Two chassis halves fold about a hinge, and this arm on the front half limits the fold both ways. Measure rearward from the hinge axis, and upward from a level pedestal that ends 32 mm behind it. The pedestal has four M10 threads, at 0 and 23 mm, 14 mm each side of the middle. A post on the other half stands 105 mm behind the hinge. Its 18 mm stem passes through the arm, between a 50 mm stop face at -10.6 mm and a 44 mm one at +30.6. Rubber rings of 38 x 6 mm with a 26 mm bore must touch first, at 4 degrees, and steel must take over before 5. A spring of 56 mm outside and 45 inside stands on top of the arm. Worst force: 4.4 kN, 130 mm behind the hinge, either way. 3,000 a year, two per machine.

The arm is a cantilever, and its weakest section runs through the outer pair of screws. There 4.4 kN x 107 mm = 471 N·m meets 20 mm plate that is 56 wide less two 11 mm holes: 208 MPa, which S355 carries. The 56 mm width also gives the spring a full seat.

A laser cuts the outline and the 26 mm hole, which leaves 4 mm round the stem for its tilt. The screw holes are drilled. A pocket of 40 mm diameter, 4 deep, is then milled in each face for the rubber, which stands 2 mm proud. Once it is squashed, the post's stops land on the steel round the pocket, so the rubber never carries the full force. The pockets leave 12 mm between them, out near the load where the bending is small.

The part in CadQuery (millimetres):

```python
"""Limiter arm. A pad stands out of a pocket on each face; once it is squashed, one of the post's stops lands on the steel round it.

The origin is the middle of the post's hole, 105 behind the hinge axis and level with the pedestal; y points rearward.
LIMITER_Y, LIMITER_ROOT_Y and the y of LIMITER_BOLTS count from the machine's middle, 55 ahead of the hinge axis.
"""

import cadquery as cq

SIDES = (1, -1)  # left, right
CLEARANCE = {3: 3.4, 4: 4.5, 5: 5.5, 6: 6.6, 8: 9, 10: 11}
LIMITER_Y = 160
LIMITER_ROOT_Y = 44
LIMITER_ARM_T = 20
LIMITER_ARM_W = 56
LIMITER_BOLTS = [(s * 14, y) for s in SIDES for y in (55, 78)]
LIMITER_HOLE_D = 26
LIMITER_POCKET = (40, 4)


def limiter_arm_blank():
    length = LIMITER_Y - LIMITER_ROOT_Y + LIMITER_ARM_W / 2
    return (
        cq.Workplane("XY", origin=(0, LIMITER_ROOT_Y - LIMITER_Y, 0))
        .box(LIMITER_ARM_W, length, LIMITER_ARM_T, centered=(True, False, False))
        .edges("|Z")
        .fillet(8)
    )


def limiter_arm_holes():
    return [(x, y - LIMITER_Y) for x, y in LIMITER_BOLTS]


pocket_d, pocket_depth = LIMITER_POCKET

result = (
    limiter_arm_blank()
    .faces(">Z")
    .workplane(origin=(0, 0, 0))
    .cboreHole(LIMITER_HOLE_D, pocket_d, pocket_depth)
    .pushPoints(limiter_arm_holes())
    .hole(CLEARANCE[10])
    .faces("<Z")
    .workplane(origin=(0, 0, 0))
    .circle(pocket_d / 2)
    .cutBlind(-pocket_depth)
)
```
